- Clamps a pressure cooker's vent pipe from inside the lid, lets steam into it, and carries a cover that keeps food out.
- Datum: underside of the lid, measuring down.
- Vent pipe: M8 × 1, reaches 7.8 mm down, 4 mm bore narrowing to a 3 mm seat.
- Cover: a cup 34 mm across and 15 mm deep, of 0.5 mm sheet, with a 5.3 mm centre hole. Its rim must stop 1 mm short of the lid, to let steam in.
- The cover is held by a knurled M5 nut, 11.5 mm long and open right through, which the user undoes by hand.
- Steam must have at least two ways in, together larger than the 3 mm seat.
- With the regulator off, the user must see daylight through the vent and be able to push a wire through it.
- Salty, starchy steam at 117 °C; 200,000 a year.

Seeing daylight through the vent rules out a closed cap nut. This one is bored right through: 7 mm for the thread, then 2.5 mm through an M5 stud that carries the cover.

It is 15.5 mm long to the stud's shoulder. With the cover's floor against that, the rim stops 1 mm below the lid.

A 3 mm hole crosses the nut 10.5 mm down, 1.2 mm clear of the pipe's end, and opens on two sides. With the bore in the stud, the inlets total 2 × 7.1 + 4.9 = 19 mm², against 7.1 mm² at the seat, so one blocked hole doesn't choke the vent.

Stainless 304 resists salt. The nut is turned from 14 mm hexagon bar, which gives the spanner flats for nothing, and then cross drilled. The stud's thread relief leaves a wall of only 0.75 mm round the bore, enough for a cover nut tightened by fingers.

The model, in OpenSCAD:

```openscad
// Vent nut. Hollow nut with cross holes, and a bored stud for the cover, so that
// the vent can be looked through and rodded; z = 0 bears on the lid.

$fn = 96;
eps = 0.01;

PORT_PITCH = 1;
PORT_AF = 14;
PORT_D = 8;
VENT_NUT_H = 15.5;
VENT_NUT_BORE = 12.5;
VENT_NUT_TAPPED = 9.5;
VENT_NUT_CHAMFER = 0.5;
VENT_HOLE_D = 3;
VENT_HOLE_Z = 10.5;
STUD_L = 7.5;
RELIEF_W = 1.3;
COVER_STUD_D = 5;
COVER_RELIEF_D = 4;
COVER_HOLE_D = 2.5;
STUD_CHAMFER = 0.5;

module hexagon(flats, height) {
    cylinder(d = flats / cos(30), h = height, $fn = 6);
}

// The height of a drill's point.
function point(d, angle = 140) = d / 2 / tan(angle / 2);

// What a drill takes, from z = 0 upward.
module drilled(d, depth, angle = 140) {
    rotate_extrude()
        polygon([[0, 0], [d / 2, 0], [d / 2, depth], [0, depth + point(d, angle)]]);
}

module stud() {
    translate([0, 0, VENT_NUT_H])
        rotate_extrude()
            polygon([
                [0, -eps],
                [COVER_RELIEF_D / 2, -eps],
                [COVER_RELIEF_D / 2, RELIEF_W],
                [COVER_STUD_D / 2, RELIEF_W],
                [COVER_STUD_D / 2, STUD_L - STUD_CHAMFER],
                [COVER_STUD_D / 2 - STUD_CHAMFER, STUD_L],
                [0, STUD_L]
            ]);
}

module vent_hole() {
    translate([0, 0, VENT_HOLE_Z])
        rotate([90, 0, 0])
            cylinder(d = VENT_HOLE_D, h = 2 * PORT_AF, center = true);
}

// The tapped length, with a 90 degree countersink at its mouth.
module tapped_hole() {
    countersink_r = PORT_D / 2 + VENT_NUT_CHAMFER + eps;
    translate([0, 0, -eps]) {
        cylinder(d = PORT_D, h = VENT_NUT_TAPPED + eps);
        cylinder(r1 = countersink_r, r2 = 0, h = countersink_r);
    }
}

module nut() {
    difference() {
        union() {
            hexagon(PORT_AF, VENT_NUT_H);
            stud();
        }
        drilled(PORT_D - PORT_PITCH, VENT_NUT_BORE);
        tapped_hole();
        translate([0, 0, VENT_NUT_BORE])
            cylinder(d = COVER_HOLE_D, h = VENT_NUT_H + STUD_L - VENT_NUT_BORE + eps);
        vent_hole();
    }
}

nut();
```
